We need the sliding spool for a small air valve, 100,000 a year. It carries the seals that switch the air, and moves 4 mm in a 10 mm bore. Take z from the middle of its switching seals, with + toward the pilot piston.

- Four flat seals, 10 x 6 x 1, at z ±3.3 and ±14.4. Air must pass along the spool between -14.4 and -3.3, and between 3.3 and 14.4, with at least 50 mm² round it.
- Two O-rings, 7.1 x 1.6, at ±22.7.
- Two split guide rings at ±25.1: 8.2 bore, 9.9 outside, 1.5 wide.
- The piston's flat face, with a gate mark in its middle, pushes at z 30.5.
- At the other end the cover's floor comes to z -27.3 when shifted. A return spring, 5.4 outside, 16 long at rest and 12 shifted, must end at z -16.

End load reaches 93 N. The air is dry, so the seals run on grease.

Turning from aluminium bar makes all lands and grooves on one axis, and hard anodising protects the surface. The spool runs from z -27 to 30.5, which leaves 0.3 mm to the cover's floor.

Between the switching seals that pass air, the neck is 5 mm. That leaves π/4 x (10² - 5²) = 59 mm² in the bore. At 93 N the neck carries 93 / 19.6 = 4.7 MPa, so it need be no thicker.

The flat seals sit in grooves 1.1 wide with a 6 mm root, which is as narrow as the grooving blade allows. The O-ring grooves have a 7.15 root, which squeezes the 1.6 cord by 11%. End lands are 9.7 mm, below the guide rings' 9.9, so the rings touch the bore first.

A 5.6 mm pocket, 11 deep, takes the spring and leaves 0.78 mm under the O-ring groove. A centre hole in the other end clears the piston's gate mark.

CAD program (CadQuery, mm):

```python
"""Spool."""

import cadquery as cq
from math import radians, tan

BODY_L = 50
END_X = BODY_L / 2
BORE = 10
BOSS_L = 3.5
MOUTH_X = END_X + BOSS_L
STROKE, INNER_SEAL, OUTER_SEAL = 4, 3.3, 14.4  # at mid-stroke all four switching seals just touch the tapered edges in the valve's bore that lead them in
SEAL_ROOT = 6
SPRING_END, PISTON_END = -END_X - STROKE / 2, MOUTH_X + STROKE / 2
END_SEAL, WEAR_Z = 22.7, 25.1  # both stay in the plain bore over the whole stroke
WEAR_BORE = 8.2
SEALS, END_SEALS, WEAR_RINGS = (-OUTER_SEAL, -INNER_SEAL, INNER_SEAL, OUTER_SEAL), (-END_SEAL, END_SEAL), (-WEAR_Z, WEAR_Z)
GROOVES = {"switching seal": (SEALS, SEAL_ROOT, 1.1), "end seal": (END_SEALS, 7.15, 1.9), "wear ring": (WEAR_RINGS, WEAR_BORE, 1.6)}
LAND_D, LAND_W, END_LAND_D, END_LAND = 9.4, 2, 9.7, 21
LANDS = ((SPRING_END, -END_LAND, END_LAND_D), *[(z - LAND_W / 2, z + LAND_W / 2, LAND_D) for z in SEALS], (END_LAND, PISTON_END, END_LAND_D))
FLOW_NECK_D, NECK_D, FLANK = 5, 7.4, tan(radians(30))
NECKS = tuple(zip(LANDS, LANDS[1:], (NECK_D, FLOW_NECK_D, NECK_D, FLOW_NECK_D, NECK_D)))
POCKET_D, POCKET_DEPTH, SPOOL_CHAMFER, GROOVE_BREAK = 5.6, 11, 0.4, 0.1
CENTRE_D = 2.8  # centre hole that clears the piston's gate mark


def neck_corners(land_a, land_b, d):
    """Radius and z of a neck's four corners, from one land to the next."""
    (_, a, da), (b, _, db) = land_a, land_b
    return [(da / 2, a), (d / 2, a + (da - d) / 2 * FLANK), (d / 2, b - (db - d) / 2 * FLANK), (db / 2, b)]


necks = [corner for neck in NECKS for corner in neck_corners(*neck)]
spool = (
    cq.Workplane("XZ")
    .polyline([(0, SPRING_END), (END_LAND_D / 2, SPRING_END), *necks, (END_LAND_D / 2, PISTON_END), (0, PISTON_END)])
    .close()
    .revolve(360, (0, 0, 0), (0, 1, 0))
    .faces("<Z or >Z")
    .edges("%CIRCLE")
    .chamfer(SPOOL_CHAMFER)
)
spool = spool.faces("<Z").workplane(origin=(0, 0, 0)).cskHole(POCKET_D, POCKET_D + 2 * SPOOL_CHAMFER, 60, POCKET_DEPTH)

centre_depth = CENTRE_D / 2 / tan(radians(30))
spool = spool.cut(cq.Workplane(obj=cq.Solid.makeCone(0, CENTRE_D / 2, centre_depth, pnt=cq.Vector(0, 0, PISTON_END - centre_depth))))

rims = []
for places, root, width in GROOVES.values():
    grooves = (
        cq.Workplane("XZ")
        .pushPoints([(root / 2 + BORE / 2, z) for z in places])
        .rect(BORE, width)
        .revolve(360, (0, 0, 0), (0, 1, 0))
    )
    spool = spool.cut(grooves)
    rims += [z + side * width / 2 for z in places for side in (-1, 1)]

spool = (
    spool.edges("%CIRCLE")
    .filter(lambda e: e.radius() > WEAR_BORE / 2 + 0.1 and any(abs(e.Center().z - z) < 0.001 for z in rims))
    .chamfer(GROOVE_BREAK)
)

result = spool
```
